Design the back half of a battery controller's enclosure. It holds the circuit board and fixes the unit to a flat bracket. Datum: centre of the back; x across, y up, z off the bracket.

- Bracket: M5 threads at x ±85, y -11 and 24; x ±83.5, y -30.5 and 43.5. Screws with ISO 7089 washers and thread lock, 0.8 N·m.
- Board: 140 × 140 × 1.6, underside z 8.5, bare at y 48 to 50; elsewhere connector screws and pegs hang down to z 6.1; 2.9 × 8 screws at (0, -44), (±65, -65/0/65), (-17, 61), (51, 61).
- Connector: 76.2 wide, leaves at y -75 above z 10.1.
- Cover: 150 square, lands at z 15, 1.1 skirt outside. Ten hooks have their catching faces at z 2.85, 0.2 outside the body, and spring 0.8: x ±75 at y 64.5, 6.5, -54.5; y 75 at x ±46; y -75 at x ±63.5. They reach z 0.6.

Plugs load the board with 75 N: along y, and along z at (17, 57). 85 °C, UL 94 V-0, 30,000 a year.

Thirty thousand a year, and posts, hook catches and flanges in one piece, call for injection moulding. PBT-GF30 V0 meets the flame rating and stays stiff at 85 °C.

The mould parts at z 3. The flange tops and the barbs' ledges both lie there, so the barbs need no slide. Each barb stands 1 mm proud, with a 30° ramp above for the hook and a 40° slope below that draws the cover down. The flanges block the middle hook on each side, so each has a 6 × 16 mm window.

Nine 6.5 mm posts with 2.5 mm pilots take the screws. The one at (0, -44) may see all 75 N along y: 450 N·mm / 26 mm³ = 17 MPa, which is low. A rib at y 49 rises to the board and, with the posts at y 61, takes the push at (17, 57).

The flanges are 3 mm thick with two 9 mm gussets each, set between the screws and clear of their washers. The lower wall is notched with 0.6 mm round the connector.

CAD program (FreeCAD, mm):

```python
"""Base."""

import FreeCAD as App
import Part
from FreeCAD import Vector
from math import atan2, cos, degrees, radians, sin, tan

WIDTH, LENGTH, CORNER = 150, 150, 5
THICK, WALL, RIB, ROOT_R = 22, 2.5, 1.4, 0.7
DRAFT = 1
LEAN = tan(radians(DRAFT))  # inset per height
SEAM, LIP, SKIRT, PLAY, LEAD = 15, 2, 1.1, 0.25, 0.4  # lapped rim with a lead-in on both halves
HEADER_PLAY = 0.6  # round the signal header, which the board places
WELL_D, WELL_DEEP = 6, 0.4  # gate well in the back
SPAN, FLANGE_Y, FLANGE_T = 184, 6.5, 3
FLANGE_ROOT, FLANGE_TIP, FLANGE_R = 104, 84, 5
MOUNT_D, MOUNT_INNER, MOUNT_OUTER = 5.5, (170, 35), (167, 74)
BRACE_PITCH, BRACE_L, BRACE_H = 55, 16.5, 9
MARK_D, MARK_DEEP = 5.5, 0.2
HOOK_WINDOW = (6, 16)
TOP_LATCH_X, SIDE_LATCH_Y = 46, (64.5, FLANGE_Y, -54.5)
LOW_LATCH_X = 63.5
BARB_W, BARB_IN, BARB_OUT, BARB_LAND, BARB_RAMP = 6, 0.4, 1, 0.6, 2.4
CATCH_SLOPE = 40
LEDGE = 0.4
BOARD_T = 1.6
BOARD_Z = 8.5
POST_PITCH = 130
POST_D = 6.5
PILOT_D = 2.5
PILOT_END = 1.5
DATUM = (0, -44)
SENSE_POST_PITCH, SENSE_POST_Y = 68, 61  # two more posts take the pull on the sense plug
GRID_X, GRID_Y, GRID_H = (-45, 0, 45), (DATUM[1], -17, 16), 3
BEARER_Y = 49  # a rib that carries the board beside the sense header, where its underside has no copper
BOARD_TOP = BOARD_Z + BOARD_T
SENSE_AT = (17, 57)
PITCH = 2.54
COLUMNS = (4, 5, 6, 2)
BAY_SIDE = 3
SHROUD = 1.8
BAY_W = [n * PITCH + 2 * BAY_SIDE for n in COLUMNS]
SIGNAL_W = sum(BAY_W) + (len(COLUMNS) + 1) * SHROUD
SIGNAL_Y = -LENGTH / 2
POSTS = [DATUM] + [(i * POST_PITCH / 2, j * POST_PITCH / 2) for i in (-1, 1) for j in (-1, 0, 1)]
POSTS += [(SENSE_AT[0] + side * SENSE_POST_PITCH / 2, SENSE_POST_Y) for side in (-1, 1)]


def place(x, y, z, angle):
    return App.Placement(Vector(x, y, z), App.Rotation(Vector(0, 0, 1), angle))


LATCHES = [  # on the outline, with x pointing outward
    *[place(side * WIDTH / 2, y, 0, 90 - side * 90) for side in (-1, 1) for y in SIDE_LATCH_Y],
    *[place(side * TOP_LATCH_X, LENGTH / 2, 0, 90) for side in (-1, 1)],
    *[place(side * LOW_LATCH_X, -LENGTH / 2, 0, -90) for side in (-1, 1)],
]


def loop(corners, z):
    """A closed wire round corners, each given as centre x, y, radius, start and end angle."""
    points = [
        [Vector(x + r * cos(radians(t)), y + r * sin(radians(t)), z) for t in (start, (start + end) / 2, end)]
        for x, y, r, start, end in corners
    ]
    edges = []
    for i, (first, middle, last) in enumerate(points):
        if corners[i][2] > 0:
            edges.append(Part.Arc(first, middle, last).toShape())
        edges.append(Part.LineSegment(last, points[(i + 1) % len(points)][0]).toShape())
    return Part.Wire(edges)


def outline(z, inset=0):
    x, y, r = WIDTH / 2 - CORNER, LENGTH / 2 - CORNER, CORNER - inset
    return loop([(x, y, r, 0, 90), (-x, y, r, 90, 180), (-x, -y, r, 180, 270), (x, -y, r, 270, 360)], z)


def flanged_outline(z, inset=0):
    """The outline together with the flanges on both sides."""
    slope = atan2(FLANGE_ROOT - FLANGE_TIP, SPAN - WIDTH)
    shift = 1 / cos(slope) - tan(slope)  # of a flange corner along y, per inset
    root = FLANGE_ROOT / 2 - inset * shift
    tip = FLANGE_TIP / 2 - FLANGE_R * shift
    turn = 90 - degrees(slope)
    x, y = WIDTH / 2 - CORNER, LENGTH / 2 - CORNER
    half = [
        (x, -y, CORNER - inset, -90, 0),
        (WIDTH / 2 - inset, FLANGE_Y - root, 0, 0, 0),
        (SPAN / 2 - FLANGE_R, FLANGE_Y - tip, FLANGE_R - inset, -turn, 0),
        (SPAN / 2 - FLANGE_R, FLANGE_Y + tip, FLANGE_R - inset, 0, turn),
        (WIDTH / 2 - inset, FLANGE_Y + root, 0, 0, 0),
        (x, y, CORNER - inset, 0, 90),
    ]
    return loop(half + [(-x, y, r, 180 - end, 180 - start) for x, y, r, start, end in reversed(half)], z)


def rectangle(x, y, width, length, z):
    """A rectangular wire centred on x, y."""
    w, h = width / 2, length / 2
    corners = [(x - w, y - h), (x + w, y - h), (x + w, y + h), (x - w, y + h), (x - w, y - h)]
    return Part.makePolygon([Vector(px, py, z) for px, py in corners])


def gusset(reach, height):
    """A drafted triangular rib that runs out along x from a wall at x = 0."""
    foot = rectangle((reach + 1) / 2 - 1, 0, reach + 1, RIB, 0)
    top = rectangle(0.8 / 2 - 1, 0, 0.8, 0.8 * RIB, height)
    return Part.makeLoft([foot, top], True, True)


def latch_barb():
    root = (LEDGE - BARB_IN - BARB_OUT) * tan(radians(CATCH_SLOPE))
    points = [(-BARB_IN, root), (BARB_OUT - LEDGE, 0), (BARB_OUT, 0), (BARB_OUT, BARB_LAND), (-BARB_IN, BARB_LAND + BARB_RAMP)]
    profile = Part.makePolygon([Vector(x, -BARB_W / 2, FLANGE_T + z) for x, z in points + points[:1]])
    return Part.Face(profile).extrude(Vector(0, BARB_W, 0))


def header_notch(z, amount):
    """The signal header's way through the lower wall, from its closed end at z."""
    width, length, grow = SIGNAL_W + 2 * HEADER_PLAY, 3 * WALL, 2 * amount * LEAN
    low = rectangle(0, SIGNAL_Y, width, length, z)
    high = rectangle(0, SIGNAL_Y, width + grow, length + grow, z + amount)
    return Part.makeLoft([low, high], True, True)


def edges_at(shape, z):
    return [e for e in shape.Edges if abs(e.CenterOfMass.z - z) < 1e-4]


notch, brace, barb = header_notch(BOARD_TOP - HEADER_PLAY, SEAM), gusset(BRACE_L, BRACE_H), latch_barb()

# Floor and flanges
base = Part.makeLoft([flanged_outline(0, FLANGE_T * LEAN), flanged_outline(FLANGE_T)], True, True)
base = base.makeFillet(ROOT_R, edges_at(base, 0))

# Wall with its lip, and posts for the board
wall = Part.makeLoft([outline(FLANGE_T), outline(SEAM, (SEAM - FLANGE_T) * LEAN)], True, True)
lip = Part.Face(outline(SEAM, SKIRT + PLAY)).extrude(Vector(0, 0, LIP))
base = base.fuse(wall).fuse(lip).removeSplitter()
base = base.makeChamfer(LEAD, edges_at(base, SEAM + LIP))
cavity = Part.makeLoft([outline(WALL, WALL), outline(WALL + THICK, WALL - THICK * LEAN)], True, True)
base = base.cut(cavity)
post_h = BOARD_Z - WALL
posts = [Part.makeCone(POST_D / 2, POST_D / 2 - post_h * LEAN, post_h, Vector(x, y, WALL)) for x, y in POSTS]
base = base.multiFuse(posts).removeSplitter()
base = base.makeFillet(ROOT_R, edges_at(base, WALL))

# Ribs, pilot holes, gate well and the notch for the signal header
grid = [rectangle(x, 0, RIB, LENGTH - WALL, WALL) for x in GRID_X]
grid += [rectangle(0, y, WIDTH - WALL, RIB, WALL) for y in GRID_Y]
grid += [
    rectangle(i * (POST_PITCH + 1.5 * POST_D) / 2, j * POST_PITCH / 2, POST_D, RIB, WALL)
    for i in (-1, 1)
    for j in (-1, 0, 1)
]
ribs = [Part.Face(wire).extrude(Vector(0, 0, GRID_H)) for wire in grid]
bearer = Part.makeLoft(
    [
        rectangle(0, BEARER_Y, WIDTH - WALL, RIB, WALL),
        rectangle(0, BEARER_Y, WIDTH - WALL - 2 * post_h * LEAN, RIB - 2 * post_h * LEAN, BOARD_Z),
    ],
    True,
    True,
)
base = base.multiFuse(ribs + [bearer]).removeSplitter()
cuts = [Part.makeCylinder(PILOT_D / 2, BOARD_Z - PILOT_END, Vector(x, y, PILOT_END)) for x, y in POSTS]
cuts += [Part.makeCylinder(WELL_D / 2, WELL_DEEP), notch]
base = base.cut(cuts)

# Mounting holes, ejector marks, hook windows, gussets and barbs
cuts = []
for pitch_x, pitch_y in (MOUNT_INNER, MOUNT_OUTER):
    for i in (-1, 1):
        for j in (-1, 1):
            at = Vector(i * pitch_x / 2, FLANGE_Y + j * pitch_y / 2, -1)
            cuts.append(Part.makeCylinder(MOUNT_D / 2, FLANGE_T + 2, at))
for side in (-1, 1):
    at = Vector(side * MOUNT_INNER[0] / 2, FLANGE_Y, FLANGE_T - MARK_DEEP)
    cuts.append(Part.makeCylinder(MARK_D / 2, MARK_DEEP, at))
    x = WIDTH / 2 if side > 0 else -WIDTH / 2 - HOOK_WINDOW[0]
    cuts.append(Part.makeBox(*HOOK_WINDOW, FLANGE_T, Vector(x, FLANGE_Y - HOOK_WINDOW[1] / 2, 0)))
base = base.cut(cuts)
braces = [
    brace.transformed(place(side * WIDTH / 2, FLANGE_Y + j * BRACE_PITCH / 2, FLANGE_T, 90 - side * 90).toMatrix())
    for side in (-1, 1)
    for j in (-1, 1)
]
barbs = [barb.transformed(latch.toMatrix()) for latch in LATCHES]
base = base.multiFuse(braces + barbs).removeSplitter()

result = base
Part.show(result)
```
